Inside a robot's forearm, the outermost of three concentric shafts drives the roll reducer at the far end. Stations run forward from the rear face of its ball bearing.

- Bearing 55 × 90 × 18, from 0 to 18, fitted from the rear.
- Driving gear: keyed bore of 55 mm, from −34 to 0. Another bearing stands behind −34.
- Reducer input: keyed bore of 55 mm, from 544 to 581, slid on from the front.
- A lip seal 60 × 80 × 8 runs on it from 21 to 29, and is pushed over it from the front end.
- A 38 mm shaft turns inside it. The seal between them, 38 × 48 × 6, sits in this shaft's rear end.
- The housing leaves a 70 mm bore just ahead of the seal.
- 75 N·m at peak, 1,300 rpm. Dry beyond the seal.
- 1,500 a year.

The shaft inside sets the size, not the torque: 75 N·m makes under 4 MPa in a 55 × 42 mm section. Drawn tube of 60 mm outside and 42 inside clears the inner shaft by 2 mm all round and needs turning only at its ends.

The tube runs from −32 to 580. The rear seat is 55.01 mm, for a firm bearing fit, and the front one 54.97, so that the reducer's input slides on. Keys of the low form, 8 × 5, leave 3.5 mm of wall under their seats. The rear end is bored to 48 mm for 6 mm, for the inner seal.

42CrMo4 hardens by induction where the outer seal runs. That track is ground to 59.88 mm, which also cleans it up. Since the seal travels the whole tube from the front, the 60 mm diameter ends there in a 20° cone down to 57 mm, which lifts the lip without cutting it. The front key would cut it, though: it stands out to a radius of 29.5 mm, and the lip at rest has about 29. So that key goes in only once the seal has passed, and until then a taper-nosed sleeve, 57 mm outside, covers its seat and the 1 mm step below the cone.

CAD program (CadQuery, mm):

```python
"""Roll shaft, along z toward its front end; the rear face of its ball bearing stands at z = 300."""

import math
import cadquery as cq

LEAD_IN = 0.8
TUBE_KEY = (8, 5, 3)  # DIN 6885-3, low form
BEARINGS = {"16007": (35, 62, 9), "6011": (55, 90, 18)}  # bore, outside, width
TIGHT = 0.02
SNUG = 0.01
TRACK = 0.12  # ground off a drawn bar or tube where a lip seal runs, once that is hardened
LIP_CONE = 20  # degrees of the lead-in where a seal's lip climbs a step


def key_seat(shaft, key, start, length):
    """A P9 seat."""
    width, height, depth = key
    return (
        cq.Workplane("YZ", origin=(shaft / 2 - depth, 0, start + length / 2))
        .slot2D(length, width - TIGHT, 90)
        .extrude(height)
    )


GEAR_PLANE = {"roll": (252, 274)}
BEND_BEARING, BEND_BEARING_IN, ROLL_BEARING, ROLL_BEARING_X = BEARINGS["16007"], 5, BEARINGS["6011"], 300
BEND_BEARING_X = GEAR_PLANE["roll"][0] + BEND_BEARING_IN
ROOT_SEAL = (60 - TRACK, 80, 8)
ROLL_TUBE_END = 880

BEND_SEAL = (38 - TRACK, 48, 6)
TRACK_L = 14
ROLL_SHAFT_X = BEND_BEARING_X + BEND_BEARING[2] + 2

bore_r = 42 / 2
seal_r, seal_end = BEND_SEAL[1] / 2, ROLL_SHAFT_X + BEND_SEAL[2]
seat_r, seat_end = (55 + SNUG) / 2, ROLL_BEARING_X + ROLL_BEARING[2]
track_r, track_end = ROOT_SEAL[0] / 2, seat_end + TRACK_L
tube_r, tube_end = 60 / 2, ROLL_TUBE_END - 36
front_r = 54.97 / 2
lip_r = 57 / 2  # the small end of the cone for a seal's lip

profile = [
    (bore_r, seal_end),
    (seal_r, seal_end),
    (seal_r, ROLL_SHAFT_X + 0.5),
    (seal_r + 0.5, ROLL_SHAFT_X),
    (seat_r - LEAD_IN, ROLL_SHAFT_X),
    (seat_r, ROLL_SHAFT_X + LEAD_IN),
    (seat_r, seat_end),
    (track_r, seat_end),
    (track_r, track_end),
    (tube_r, track_end),
    (tube_r, tube_end - (tube_r - lip_r) / math.tan(math.radians(LIP_CONE))),
    (lip_r, tube_end),
    (front_r, tube_end),
    (front_r, ROLL_TUBE_END - LEAD_IN),
    (front_r - LEAD_IN, ROLL_TUBE_END),
    (bore_r, ROLL_TUBE_END),
]

result = (
    cq.Workplane("XZ")
    .polyline(profile)
    .close()
    .revolve(360, (0, 0, 0), (0, 1, 0))
    .cut(key_seat(55, TUBE_KEY, ROLL_BEARING_X - 22, 20))
    .cut(key_seat(55, TUBE_KEY, ROLL_TUBE_END - 28, 20))
)
```
